Design the inner end of a drone's folding arm. It holds a carbon tube, 25 mm outside, and swings 93° down by hand from 3° above level.

The hinge block is fixed. From the hinge axis, u outward and w up:
- Its slot is 23 wide, with a back wall at u −29 and a machined floor at w −14 that ends at u −9. Behind u −2, a fixed plate covers it at w 25.
- A 5 mm stub pin enters from each side and stops 7.5 from the middle. The bronze bushes are 7 outside, with 0.4 flanges.
- A sprung 6 mm lock pin at u −16.7, w 8.5 reaches to 7.7 from the middle. It must hold the arm open and folded.
- Folded, the arm lies in a round saddle of 28 in the block's front, centred at u 4.

Leads with a plug of 5.2 by 10.2 mm pass between the stubs, then through a nylon bush, 14 outside and 12 inside, that is glued into a bore in the part. Rotor thrust acts 260 out; design for 20 N m upward. The rotor must never twist on the tube. Outdoors, wet; 240 a year.

Upward thrust turns the tail down, so I let the tail rest on the block's floor and keep that load off the lock. Two 3.5 mm cheeks, 15 mm apart for the leads, bear there at a lever of about 14 mm: 1,400 N on 73 mm², or 19 MPa. In bending at the hinge they see about 23 MPa.

The tail is round, 24 mm in radius, and clears the slot's back wall by 5 and the plate above by 1. One cheek's 6.1 mm hole takes the lock pin when open. Folded, the same flat that met the floor stands just in front of the pin, so one face serves both ends.

The tube's axis lies 4 mm above the hinge, in line with the saddle, and the sleeve is 28 mm outside to fit it. It grips 38 mm of tube with a slit and two M3 screws. Two rivet holes stop the tube from twisting.

It is 6061, anodised: the bore is turned, then sleeve, cheeks, lug and slit are milled.

CAD program (build123d, mm):

```python
"""Arm socket. Two cheeks turn on a stub pin each, so that the leads pass through the axis between them.
The hinge axis is y. x runs out along the tube, so that x and z stand 3 degrees up from the brief's u and w when the arm is open."""

from math import cos, radians, tan
from build123d import *

M3 = 3
M3_CLEAR = 3.4
RIVET_HOLE = 2.5
DRILL_POINT = 140
LEAD_IN = 0.4
SLIT, SLIT_SAW = 1.2, 40
TUBE_FIT = 0.1
DIHEDRAL = 3
TUBE_W = 4
ARM_D = 25
SLOT_FLOOR, HEEL_U = -14, -6.5  # the flat of the tail lies on the floor when the arm is open, and against the lock pin when it is folded
WIRE_BORE = 14
BUSH_D = 7
TONGUE_W, TONGUE_GAP, TONGUE_TOP, TAIL_R = 22, 15, 15, 24
SLEEVE_D, SLEEVE_FROM, SLEEVE_TO, SOCKET_FLOOR = 28, 10, 52, 14
SLEEVE_RIM_D, SLEEVE_RIM_L = 30, 2.5
LUG_W, LUG_OUT, LUG_SCREW_OUT, LUG_R = 12, 8, 4, 4.2
SOCKET_LUG_L, SOCKET_LUG_SLANT, SOCKET_LUG_SCREWS = 22, (5, 6), (6, 15)  # from the mouth
SOCKET_RIVET_U = 26
LOCK_AT = (-16.7, 8.5)
LOCK_HOLE = 6.1


def rod(at, along, d, length, mode=Mode.ADD):
    add(Solid.make_cylinder(d / 2, length, Plane(at, z_dir=along)), mode=mode)


def hole(at, along, d, depth, point=False, lead_in=0):
    rod(at, along, d, depth, Mode.SUBTRACT)
    if point:
        tip = Plane(Vector(at) + Vector(along) * depth, z_dir=along)
        add(Solid.make_cone(d / 2, 0, d / 2 / tan(radians(DRILL_POINT / 2)), tip), mode=Mode.SUBTRACT)
    if lead_in:
        add(Solid.make_cone(d / 2 + lead_in, d / 2, lead_in, Plane(at, z_dir=along)), mode=Mode.SUBTRACT)


def block(x, y, z, mode=Mode.ADD):
    """A box between two values on each axis."""
    add(Solid.make_box(x[1] - x[0], y[1] - y[0], z[1] - z[0], Plane((x[0], y[0], z[0]))), mode=mode)


def about(size):
    return -size / 2, size / 2


def clamp_section(d, plane):
    """A sleeve with its clamp lug, which points along the plane's +y."""
    with BuildSketch(plane) as section:
        Circle(d / 2)
        Rectangle(LUG_W, d / 2 + LUG_OUT, align=(Align.CENTER, Align.MIN))
        fillet(section.vertices().group_by(Axis.Y)[-2], LUG_R)
        fillet(section.vertices().group_by(Axis.Y)[-1], 2)
    return section.sketch


def saw_cut(plane, length):
    """What the slitting saw takes: its rim runs along the plane's x axis, from the origin for that length."""
    with BuildPart() as cut:
        with BuildSketch(plane):
            with Locations((length / 2 - SLIT_SAW / 2, SLIT_SAW / 2)):
                SlotCenterToCenter(length + SLIT_SAW, SLIT_SAW)
        extrude(amount=SLIT / 2, both=True)
    return cut.part


SOCKET_LOCK_AT = tuple(Vector(LOCK_AT[0], LOCK_AT[1]).rotate(Axis.Z, -DIHEDRAL))[:2]
SOCKET_SCREWS = [(SLEEVE_TO - s, TUBE_W - SLEEVE_D / 2 - LUG_SCREW_OUT) for s in SOCKET_LUG_SCREWS]
SOCKET_SLIT_L, SLIT_PAST = 20, 2
TONGUE_LOW, LUG_LOW, LUG_FROM = TUBE_W - SLEEVE_RIM_D / 2 - 0.2, TUBE_W - SLEEVE_D / 2 - LUG_OUT, SLEEVE_TO - SOCKET_LUG_L
LUG_SLANT = [(LUG_FROM, LUG_LOW + SOCKET_LUG_SLANT[1]), (LUG_FROM + SOCKET_LUG_SLANT[0], LUG_LOW)]


def tail_flat(u):
    """A point of the face that lies on the hinge block's floor."""
    return u, SLOT_FLOOR / cos(radians(DIHEDRAL)) - u * tan(radians(DIHEDRAL))


mouth = Plane((SLEEVE_TO, 0, TUBE_W), x_dir=(0, -1, 0), z_dir=(1, 0, 0))
with BuildPart() as socket:
    with BuildSketch(Plane.XZ):
        Circle(TAIL_R)
        Polygon(tail_flat(-2 * TAIL_R), tail_flat(HEEL_U), (SLEEVE_FROM, TONGUE_LOW), (SLEEVE_FROM, TONGUE_TOP), (-2 * TAIL_R, TONGUE_TOP),
                align=None, mode=Mode.INTERSECT)
    extrude(amount=TONGUE_W / 2, both=True)
    block((-TAIL_R - 1, SLEEVE_FROM), about(TONGUE_GAP), about(60), Mode.SUBTRACT)
    rod((SLEEVE_FROM, 0, TUBE_W), (1, 0, 0), SLEEVE_D, SLEEVE_TO - SLEEVE_FROM)
    rod((SLEEVE_FROM, 0, TUBE_W), (1, 0, 0), SLEEVE_RIM_D, SLEEVE_RIM_L)
    extrude(clamp_section(SLEEVE_D, mouth), -SOCKET_LUG_L)
    with BuildSketch(Plane.XZ):
        Polygon(LUG_SLANT[0], (LUG_FROM, LUG_LOW), LUG_SLANT[1], align=None)
    extrude(amount=SLEEVE_D / 2, both=True, mode=Mode.SUBTRACT)
    hole((SLEEVE_TO, 0, TUBE_W), (-1, 0, 0), ARM_D + TUBE_FIT, SLEEVE_TO - SOCKET_FLOOR, lead_in=LEAD_IN)
    hole((SLEEVE_FROM, 0, TUBE_W), (1, 0, 0), WIRE_BORE, SOCKET_FLOOR - SLEEVE_FROM)
    for (u, w), d in (((0, 0), BUSH_D), (SOCKET_LOCK_AT, LOCK_HOLE), ((SOCKET_RIVET_U, TUBE_W), RIVET_HOLE)):
        hole((u, -SLEEVE_D / 2, w), (0, 1, 0), d, SLEEVE_D)
    for u, w in SOCKET_SCREWS:
        hole((u, 0, w), (0, 1, 0), M3, LUG_W / 2)
        hole((u, 0, w), (0, -1, 0), M3_CLEAR, LUG_W / 2)
    add(saw_cut(Plane((SLEEVE_TO, 0, TUBE_W - ARM_D / 2 + SLIT_PAST), x_dir=(-1, 0, 0), z_dir=(0, -1, 0)), SOCKET_SLIT_L), mode=Mode.SUBTRACT)

result = socket.part
```
